Each track wheel needs a visible outer cover that also takes the wheel's outward thrust against its axle screw.

Take z outboard from the frame plate. The wheel body has an 11.8 mm socket from z = 26.9 to 35.2, a flat seat of 16.4 mm diameter at z = 35.2 and a shallow recess that opens to 40 mm at the rim; the rim ends at z = 41. A fixed 6 mm sleeve comes up the middle to z = 29. On it sits a button screw head, 7.6 mm across and 2.2 mm high, whose key enters from outside. The wheel needs 0.2 mm of float under that head.

Side thrust in a turn is at most 20 N. The cover should look like a tank's road wheel. Dry indoor use, 18,000 a year.

Looks and a light thrust load allow ABS, injection moulded with a 1.3 mm wall in one straight pull.

A collar runs down into the socket. It is 11.88 mm across over its first 3 mm, a 0.08 mm press, then tapers to find the hole. Its floor ends at z = 28.8, which gives the 0.2 mm under the screw head. The floor's hole is 6.45 mm, so the sleeve passes and the head doesn't. At 20 N the floor sees 20 / (π x 7.6 x 1.3) = 0.6 MPa in shear. Thrust pushes the cover onto its seat, so the press fit isn't pulled.

A 9 mm hole in the boss admits the screw head and key. The face dishes 3.7 mm from rim to boss, and its edge stands 0.8 mm below the wheel's rim with 0.2 mm of play round it. Six small bolt heads complete the look.

The part in FreeCAD (millimetres):

```python
"""Wheel face. The grey dish with its boss, pressed into the wheel body by its collar; the axle screw's head stands over the collar's floor."""

import math

import FreeCAD as App
import Part
from FreeCAD import Vector

WHEEL_OUT = 41
FACE_D, FACE_T, FACE_SUNK, FACE_DISH = 40, 1.3, 0.8, 3.7
FACE_BOSS_D, FACE_BOSS_H, FACE_HOLE = 16.4, 0.6, 9
FACE_BOLTS, FACE_BOLT_CIRCLE, FACE_BOLT_D, FACE_BOLT_H = 6, 13, 1.7, 0.9
FACE_COLLAR_D = 11.8
SLEEVE_L = 28
AXLE_WASHER_T = 1
AXLE_BORE = 6.15
BORE_RELIEF = 0.15
END_PLAY = 0.2  # at each end of the hub, set by the sleeve's length
PRESS = 0.08  # interference of the collar in its socket; on the axle the screw head keeps the cover in
FACE_PLAY = 0.2  # round the face's edge
AXLE_SEAT = AXLE_WASHER_T + SLEEVE_L - END_PLAY


def section(points):
    """A half section in the XZ plane, from corners (r, z) or (r, z, radius)."""
    corners = [Vector(p[0], 0, p[1]) for p in points]
    edges, ends = [], []
    for i, p in enumerate(points):
        corner = corners[i]
        start = end = corner
        if len(p) == 3:
            radius = p[2]
            back = (corners[i - 1] - corner).normalize()
            ahead = (corners[(i + 1) % len(corners)] - corner).normalize()
            half = back.getAngle(ahead) / 2
            start = corner + back * (radius / math.tan(half))
            end = corner + ahead * (radius / math.tan(half))
            middle = corner + (back + ahead).normalize() * (radius / math.sin(half) - radius)
        if ends:
            edges.append(Part.LineSegment(ends[-1][1], start).toShape())
        if len(p) == 3:
            edges.append(Part.Arc(start, middle, end).toShape())
        ends.append((start, end))
    edges.append(Part.LineSegment(ends[-1][1], ends[0][0]).toShape())
    return Part.Face(Part.Wire(edges))


FACE_EDGE = WHEEL_OUT - FACE_SUNK
FACE_FOOT = FACE_EDGE - FACE_DISH
FACE_SEAT = FACE_FOOT - FACE_T
FACE_COLLAR_END = AXLE_SEAT - FACE_T

edge, boss, hole, collar = FACE_D / 2 - FACE_PLAY, FACE_BOSS_D / 2, FACE_HOLE / 2, (FACE_COLLAR_D + PRESS) / 2
top, bore = FACE_FOOT + FACE_BOSS_H, AXLE_BORE / 2 + BORE_RELIEF
profile = section([(hole, top, 0.3), (boss - 0.1, top), (boss, FACE_FOOT), (edge, FACE_EDGE), (edge, FACE_EDGE - FACE_T),
                   (boss, FACE_SEAT), (collar, FACE_SEAT), (collar, FACE_SEAT - 3), (collar - 0.3, FACE_COLLAR_END, 0.6),
                   (bore, FACE_COLLAR_END), (bore, AXLE_SEAT), (hole - 0.2, AXLE_SEAT, 0.3)])
face = profile.revolve(Vector(0, 0, 0), Vector(0, 0, 1), 360)

bolts = []
for i in range(FACE_BOLTS):
    angle = 2 * math.pi * i / FACE_BOLTS
    place = Vector(FACE_BOLT_CIRCLE / 2 * math.cos(angle), FACE_BOLT_CIRCLE / 2 * math.sin(angle), top)
    bolts.append(Part.makeCone(FACE_BOLT_D / 2, FACE_BOLT_D / 2 - 0.2, FACE_BOLT_H, place))

result = face.multiFuse(bolts).removeSplitter()
Part.show(result)
```
